A robot's hand grips an upright metal bar between two fingers on air slides. This finger is the fixed reference: its slide closes on a hard stop, and the other finger presses the bar against it.

The datum is on the level underside of the slide's table, midway between two M5 threads, 20 mm apart along the bar.
- The bar's face is upright, 31.75 mm from the datum, its upper edge is 10 mm down and its lower edge 96 mm. The finger must not reach below the lower edge.
- Two locating pins with 8 mm press-fit shanks enter the bar 73 mm down, at −88 and +12 mm along it.
- The other finger presses midway between the pins, with up to 240 N.
- The loaded bar weighs 3 kg.
- Warm, damp air by a moulding machine.
- One per robot, 400 robots a year.

The table is level and the bar's face upright, so the finger is an angle: a foot under the table and a leg along the bar. It is laser-cut from 5 mm mild steel, bent once and zinc-plated.

The pins lie mostly to one side of the table. The leg comes down as a stem 56 mm wide and then spreads into a crossbar of 136 × 24 mm, which holds both. It ends 85 mm down, 11 mm above the bar's lower edge.

The press force acts 68 mm below the foot. On 56 × 5 mm it gives 16,300 / 233 = 70 MPa and bends the leg by about 0.2 mm. The foot flexes too, between the bend and its screws 27 mm behind: 16,300 × 27 / (3 × 210,000 × 583) = 0.0012 rad, which over 68 mm adds about 0.1 mm. The force also acts 30 mm to one side of the stem's middle, and these 7,200 N mm twist the stem by about 0.0023 rad. The far pin, 80 mm from that middle, so gives way by about 0.5 mm and the near one by about half as much. This is the same at every grip, so teaching the robot with the bar gripped takes it up. With 3 mm sheet the far pin would give way by over 2 mm, too much for a reference.

The pin holes are reamed to 8 mm after bending, so the bend does not shift them. The M5 screws are countersunk into the foot, as the bar's upper edge lies only 5 mm below it.

CAD program (CadQuery, mm):

```python
"""Datum finger, as it hangs: x along the bar, z upward. The brief's datum is at x = 38, y = 12, z = -222."""

import cadquery as cq

CLEARANCE = {5: 5.5}

SLIDE_X = 42
TABLE_FOOT = -222
BAR_Z = (-318, -232)
BAR_T = 19
BLADE_T = 1.5
FINGER_T, FINGER_Y, FINGER_HEEL, FINGER_STEM, FINGER_FOOT, PIN_Z = 5, -BAR_T - BLADE_T / 2, 24, (2, 58), (-70, 66, -307, -283), -295
LOCATORS = [(-50, PIN_Z), (50, PIN_Z)]
LOCATOR_SHANK = 8
FINGER_SCREW = 5
FINGER_SCREWS = [(SLIDE_X - 14, 0), (SLIDE_X + 6, 0)]


def finger_outline(top):
    (a, b), (left, right, low, high) = FINGER_STEM, FINGER_FOOT
    return [(left, low), (right, low), (right, high), (b, high), (b, top), (a, top), (a, high), (left, high)]


y, z, t = FINGER_Y, TABLE_FOOT, FINGER_T
left, right = FINGER_FOOT[:2]

front = (
    cq.Workplane("XZ")
    .polyline(finger_outline(z))
    .close()
    .extrude(40, both=True)
    .edges("|Y and (not >Z)")
    .fillet(3)
)

finger = (
    cq.Workplane("YZ", origin=(left, 0, 0))
    .moveTo(FINGER_HEEL, z)
    .lineTo(y + t, z)
    .tangentArcPoint((y - t, z - 2 * t), relative=False)
    .lineTo(y - t, BAR_Z[0])
    .lineTo(y, BAR_Z[0])
    .lineTo(y, z - 2 * t)
    .tangentArcPoint((y + t, z - t), relative=False)
    .lineTo(FINGER_HEEL, z - t)
    .close()
    .extrude(right - left)
    .intersect(front)
)

# screw holes
underside = cq.Plane(origin=(0, 12, z - t), xDir=(1, 0, 0), normal=(0, 0, -1))
finger = (
    finger.copyWorkplane(cq.Workplane(underside))
    .pushPoints(FINGER_SCREWS)
    .cskHole(CLEARANCE[FINGER_SCREW], 2.24 * FINGER_SCREW, 90)
)

# pin holes
finger = (
    finger.copyWorkplane(cq.Workplane("XZ", origin=(0, y - t, 0)))
    .pushPoints(LOCATORS)
    .hole(LOCATOR_SHANK)
)

result = finger
```
